This part closes the rear end of a drone's slide-in battery pack. Once shut, it is never opened again.

Datum: centre of the case's mouth, z outward, x away from the aircraft's middle, y up. The mouth is 64 × 92 mm outside, with 1.6 mm walls. Its two corners on the +x side are cut off by 7 mm, and all corners are rounded to 4 mm. The cell block, 57.2 × 77 mm, stands 20 mm out of the mouth. Its four long edges are rounded to 3 mm, and the edges round its end to 1 mm. It is glued to the inside of your part, which locates it. A foam pad 5 mm thick lies on its top and another on its underside, both up to z = 17, and they give the cells room to swell.

A turning latch, whose axis lies at x = −37.5, y = 0, holds the pack in. Its foot lies just beyond z = 22, over the −x half of the end. The pack weighs 1.35 kg and may hang from that foot when the aircraft is carried nose up. Expect rain, knocks and drops. The housing must not feed a fire. The yearly need is 10,000.

The cells and the latch fix the depth: 20 mm of cells and a 2 mm end wall put the outside at z = 22. Hanging from the latch, the pack loads the end with only 1.35 × 9.81 = 13 N, so knocks and the joint decide the rest.

I choose flame-retardant PC-ABS, injection moulded, because it is tough and welds to a case of the same plastic. A tongue 2.5 mm long enters the mouth, 1.7 mm inside the outline. That clears the case's 1.6 mm wall by 0.1 mm, and an ultrasonic weld is to close the joint for good. A flat rim on the case's flat rim can't be relied on to weld, as nothing gathers the energy to start the melt. So the rim at z = 0 carries an unbroken pointed ridge, 0.5 mm high and 0.6 mm wide at its foot. It runs 0.8 mm inside the outline, over the middle of the case's wall, and melts as the cap is pressed home.

The side walls are about 2.8 mm thick, so that the tongue can stand on them inside the case's wall. The cavity still leaves at least 0.2 mm round the cell block. Above and below the block it leaves 4.35 mm at z = 17, so the cap squeezes the ends of the 5 mm foam pads by 0.65 mm as it goes on. Outside, the walls have 1° of draft and the end's rim is rounded to 2.5 mm. The inside corner has a 1 mm radius against cracks from a drop.

The model, in build123d:

```python
"""Battery cap. Here z starts at the pack's front: the case's mouth, the brief's z = 0, lies at z = 133."""

import math
from build123d import *

DRAFT = 1.0
WALL = 2.0
INSIDE_R = 1
CUT = Mode.SUBTRACT
UP = (0, 0, 1)
PACK_W, PACK_H, PACK_L, PACK_CAP, PACK_CHAMFER, PACK_WALL = 64, 92, 155, 22, 7, 1.6
PACK_Y = 37.5
LATCH_DISH = 36


def lean(depth, draft=DRAFT):
    return depth * math.tan(math.radians(draft))


def whole(half):
    """A symmetric outline from its half."""
    return [*half, *((x, -y) for x, y in reversed(half))]


def outline(points, radius=0, inset=0):
    """A polygon with rounded corners, drawn in by inset."""
    with BuildSketch() as sketch:
        turning = sum(a[0] * b[1] - a[1] * b[0] for a, b in zip(points, [*points[1:], points[0]]))
        Polygon(*(points if turning > 0 else points[::-1]), align=None)
        if inset:
            offset(amount=-inset, kind=Kind.INTERSECTION)
        if radius:
            fillet(sketch.vertices(), radius)
    return sketch.sketch.face()


def rect(x0, x1, y0, y1, radius=0, inset=0):
    return outline([(x0 + inset, y0 + inset), (x1 - inset, y0 + inset), (x1 - inset, y1 - inset), (x0 + inset, y1 - inset)], radius)


def prism(face, z0, z1, draft=DRAFT, on=Plane.XY):
    """The face extruded from z0 to z1 above a plane, narrowing by the draft."""
    if draft:
        narrow = Face(face.outer_wire().offset_2d(-lean(abs(z1 - z0), draft), kind=Kind.INTERSECTION))
        return skin([(face, z0), (narrow, z1)]).moved(on.location)
    with BuildPart() as feature:
        extrude(face, z1 - z0, dir=UP)
    return feature.solid().moved(on.location * Pos(0, 0, z0))


def spun(profile, on=Plane.XY):
    """A profile of (radius, height) revolved about a plane's normal."""
    with BuildPart() as feature:
        with BuildSketch(Plane.XZ):
            Polygon(*profile, align=None)
        revolve(axis=Axis.Z)
    return feature.solid().moved(on.location)


def pegs(d, z0, z1, at=((0, 0),), draft=DRAFT, on=Plane.XY):
    """Round bosses or holes of diameter d at z0, narrowing toward z1."""
    peg = spun([(0, z0), (d / 2, z0), (d / 2 - lean(abs(z1 - z0), draft), z1), (0, z1)])
    return [peg.moved(on.location * Pos(x, y)) for x, y in at]


def skin(sections):
    """Straight faces from each (outline, height) to the next."""
    with BuildPart() as feature:
        loft([face.moved(Pos(0, 0, z)) for face, z in sections], ruled=True)
    return feature.solid()


def coved(room, side, radius=INSIDE_R):
    """The room of a cup, rounded where its walls meet its top (side 1) or its bottom."""
    return room.fillet(radius, room.edges().group_by(Axis.Z)[-1 if side > 0 else 0])


def pack_outline(radius, inset=0):
    x, y = PACK_W / 2, PACK_H / 2
    return outline(whole([(-x, y), (x - PACK_CHAMFER, y), (x, y - PACK_CHAMFER)]), radius, inset)


seam = PACK_L - PACK_CAP
with BuildPart() as cap:
    add(prism(pack_outline(4), seam, PACK_L))
    fillet(cap.edges().group_by(Axis.Z)[-1], 2.5)
    add(prism(pack_outline(2.4, PACK_WALL + 0.1), seam, seam - 2.5))  # tongue of the ultrasonic weld
    add(skin([(pack_outline(3.5, 0.5), seam), (pack_outline(3.22, 0.78), seam - 0.5)]) - skin([(pack_outline(2.9, 1.1), seam), (pack_outline(3.18, 0.82), seam - 0.5)]))  # ridge that starts its melt
    add(coved(skin([(pack_outline(1.6, PACK_WALL + 1.2), seam - 2.5), (pack_outline(1.4, PACK_WALL + 1.6), PACK_L - WALL)]), 1), mode=CUT)
    add(prism(rect(-PACK_W, PACK_W, -0.3, 0.3), PACK_L, PACK_L - 0.3, 0), mode=CUT)  # groove for looks, which the next line leads down the +x side
    add(skin([(rect(x - 0.3, x + 1, -0.3, 0.3), z) for x, z in ((PACK_W / 2, seam), (PACK_W / 2 - lean(PACK_CAP), PACK_L))]), mode=CUT)
    add(pegs(LATCH_DISH, PACK_L, PACK_L - 0.5, [(-PACK_Y, 0)], 30), mode=CUT)

result = cap.part
```
